The loading lift's servo motor hangs under the drive plate, with its flange face 83 mm below the plate. Between them sit the ball screw's bearing and a coupling. This part carries the motor.

All heights run down from the plate's underside. The plate has four Ø5.5 holes on Ø70, at 45° to its edges. The motor has the same pattern, a 60 mm square flange, and a Ø50 h7 spigot 3 mm high. The bearing's flange, Ø54 × 10, lies against the plate. The coupling is Ø40 and spans 23 to 67 mm. Its two M4 clamping screws, at 28 and 62 mm, sit 14 mm off the axis, and must be reached with a key once all is assembled. Screw heads under the plate begin 78 mm to either side.

The motor weighs 1.6 kg and peaks at 3.8 N·m. 100 a year.

The load is small: at peak torque each screw holds 3.8 / (4 × 0.035) = 27 N. What shapes the part is the room for bearing and coupling, and the way in for a key.

I mill it from square aluminium bar, 70 × 70 mm and 83 long. A square puts metal in the corners, just where the screws on the Ø70 circle need it. Both ends have M5 threads, 14 mm deep. At a hundred a year, a casting wouldn't repay its pattern.

Inside it is Ø56, which clears the bearing's flange by 1 mm all round and leaves 7 mm of wall. Only the last 6 mm narrow to Ø50.05, to centre the motor's spigot. Nothing centres the seat itself on the plate, though: M5 screws in Ø5.5 holes let it shift 0.25 mm, and a bellows coupling of this size usually takes no more than about 0.2 mm. So I have the seat set true to the ball screw at assembly, before the coupling goes on. With the plate's screws just nipped, a dial gauge turned on the screw's end runs round the Ø50.05 bore. The seat is tapped over until the reading swings by 0.2 mm at most, which is 0.1 mm off centre, and only then are the screws tightened. The spigot's play in its bore adds up to 0.04 mm, and the coupling takes the 0.14 mm that this makes. The Ø40 coupling then goes up through the same bore.

Two opposite windows, 36 mm wide and 46 high, reach from 22 to 68 mm below the plate and so uncover the coupling's full length. Their half width of 18 mm takes in the clamping screws, 14 mm off the axis. The other two walls stay whole.

The model, in CadQuery:

```python
"""Motor seat.

z runs up from the motor's flange face; the plate's underside is at z = 83.
DRIVE_Z and MOTOR_Z are the heights of these two faces over the floor.
"""

import math
import cadquery as cq

DRIVE_Z = 450
MOTOR_Z = 367
UP = (0, 0, 1)
DOWN = (0, 0, -1)
RIGHT = (1, 0, 0)


def tapped_hole(thread, pitch, depth, point=140):
    """Blind threads; the tap drill goes two pitches deeper."""
    r = thread / 2
    core = round(thread - pitch + 0.01, 1) / 2  # the tap drill
    end = depth + 2 * pitch
    tip = end + core / math.tan(math.radians(point / 2))
    return (
        cq.Workplane("XZ")
        .polyline([(0, 0), (r, 0), (r, -depth), (core, -depth), (core, -end), (0, -tip)])
        .close()
        .revolve(360, (0, 0), (0, 1))
        .val()
    )


SERVO_MOTOR_BOLTS = 70  # bolt circle, four holes at 45 degrees
SERVO_MOTOR_N = 50  # spigot diameter h7

h = DRIVE_Z - MOTOR_Z
body = (
    cq.Workplane("XY")
    .box(70, 70, h, centered=(True, True, False))
    .edges("|Z")
    .fillet(5)
)

# The spigot's bore with a lead-in, and the wide bore above it;
# at assembly the spigot's bore is set true to the ball screw within 0.1
r = (SERVO_MOTOR_N + 0.05) / 2
bore = (
    cq.Workplane("XZ")
    .polyline([(0, 0), (r + 0.5, 0), (r, 0.5), (r, 6), (56 / 2, 6), (56 / 2, h), (0, h)])
    .close()
    .revolve(360, (0, 0), (0, 1))
)
body = body.cut(bore)

window = cq.Workplane("XY", origin=(0, 0, 38)).box(70, 36, 46).edges("|X").fillet(6.5)
body = body.cut(window)

hole = tapped_hole(5, 0.8, 14)
for z, way in ((h, UP), (0, DOWN)):
    holes = (
        cq.Workplane(cq.Plane((0, 0, z), RIGHT, way))
        .polarArray(SERVO_MOTOR_BOLTS / 2, 45, 360, 4)
        .eachpoint(lambda place: hole.moved(place), True)
    )
    body = body.cut(holes)

result = body
```
